A machine cabinet needs its front left corner post. Measure from the sharp corner of the outer walls at floor level: x along the front, y along the side, z up. Door and panel openings start at x = 87 on the front (z = 225 to 915 and 992 to 1,430) and at y = 100 on the side (z = 225 to 1,430). The doors lie flush. Each closes on a foam strip that covers 2 to 9 mm past the opening's edge, is 10 mm thick free and 7 mm squeezed, behind a door edge 15.5 mm deep. Latch cams pull from behind, 24 mm in from the outer face, and reach to 6 mm from the opening's edge. Sills and headers butt against the post 4.5 mm short of the openings. A roof with 50 mm corner radius is welded on at z = 1,498.5; the skirt ends at z = 65. Indoors; 150 a year.

The post has to be corner, door frame and latch keeper at once, so I fold all three from one 1.5 mm DC01 sheet, laser-cut and bent. That suits 150 a year without a die.

The wall runs from z = 65 to 1,498.5 with a 50 mm outer radius to match the roof. It stops at x = 82.5 and y = 95.5, where sills and headers are welded on.

At each opening a return goes 24 mm inward, and a lip then stands 22 mm into the opening. The lip's front face lies 22.5 mm deep: less the 15.5 mm door edge, that leaves the foam its 7 mm. The lip covers the whole strip, and the cam overlaps it by 22 - 6 = 16 mm.

Returns and lips exist only at the openings' heights; between the two front openings the plain wall meets the cross rail. Lips and returns are folded first, and the large corner radius last.

The model, in FreeCAD:

```python
"""Front left post."""

import math
import FreeCAD as App
import Part
from FreeCAD import Vector

WIDTH, LENGTH, HEIGHT, SKIRT_Z, CORNER_R = 650, 1400, 1500, 65, 50
SHEET = 1.5
END_HALF = 238
SIDE_HALF = 600
SILL_Z, RAIL_Z0, RAIL_Z1, HEADER_Z = 225, 915, 992, 1430
REBATE = 24
LIP = 22
SET_BACK = 4.5
ROOF_Z = HEIGHT - SHEET
MID = SHEET / 2
Z = Vector(0, 0, 1)


def rounded(points, radii):
    """Lines through the points, with an arc at each inner point."""
    edges, last = [], points[0]
    for before, corner, after, r in zip(points, points[1:], points[2:], radii):
        a, b = (before - corner).normalize(), (after - corner).normalize()
        half = a.getAngle(b) / 2
        start, end = corner + a * (r / math.tan(half)), corner + b * (r / math.tan(half))
        crest = corner + (a + b).normalize() * (r / math.sin(half) - r)
        edges += [Part.makeLine(last, start), Part.Arc(start, crest, end).toShape()]
        last = end
    return [*edges, Part.makeLine(last, points[-1])]


def folded(points, radii=None):
    """Section of a folded sheet, from its middle line and its inside radii."""
    points = [Vector(x, y, 0) for x, y in points]
    radii = radii or [SHEET] * (len(points) - 2)
    normals = [Z.cross(b - a).normalize() for a, b in zip(points, points[1:])]
    mitres = [normals[0], *((a + b) * (1 / (1 + a.dot(b))) for a, b in zip(normals, normals[1:])), normals[-1]]
    turns = [a.cross(b).z for a, b in zip(normals, normals[1:])]
    edges, faces = [], []
    for side in (1, -1):
        faces.append([p + m * (side * SHEET / 2) for p, m in zip(points, mitres)])
        edges += rounded(faces[-1], [r if turn * side > 0 else r + SHEET for r, turn in zip(radii, turns)])
    edges += [Part.makeLine(faces[0][k], faces[1][k]) for k in (0, -1)]
    return Part.Face(Part.Wire(Part.sortEdges(edges)[0]))


def fold(points, start, end, radii=None):
    """Folded sheet between two heights."""
    return folded(points, radii).extrude(Z * (end - start)).translated(Z * start)


end_openings = [(SILL_Z, RAIL_Z0), (RAIL_Z1, HEADER_Z)]

end, side = WIDTH / 2 - END_HALF, LENGTH / 2 - SIDE_HALF
post = fold([(end - SET_BACK, MID), (MID, MID), (MID, side - SET_BACK)], SKIRT_Z, ROOF_Z, radii=[CORNER_R - SHEET])
rebates = [
    fold([(end - SET_BACK, MID), (end - MID, MID), (end - MID, REBATE - MID), (end + LIP, REBATE - MID)], z0, z1)
    for z0, z1 in end_openings
]
rebates.append(
    fold([(MID, side - SET_BACK), (MID, side - MID), (REBATE - MID, side - MID), (REBATE - MID, side + LIP)], SILL_Z, HEADER_Z)
)

result = post.multiFuse(rebates).removeSplitter()
Part.show(result)
```
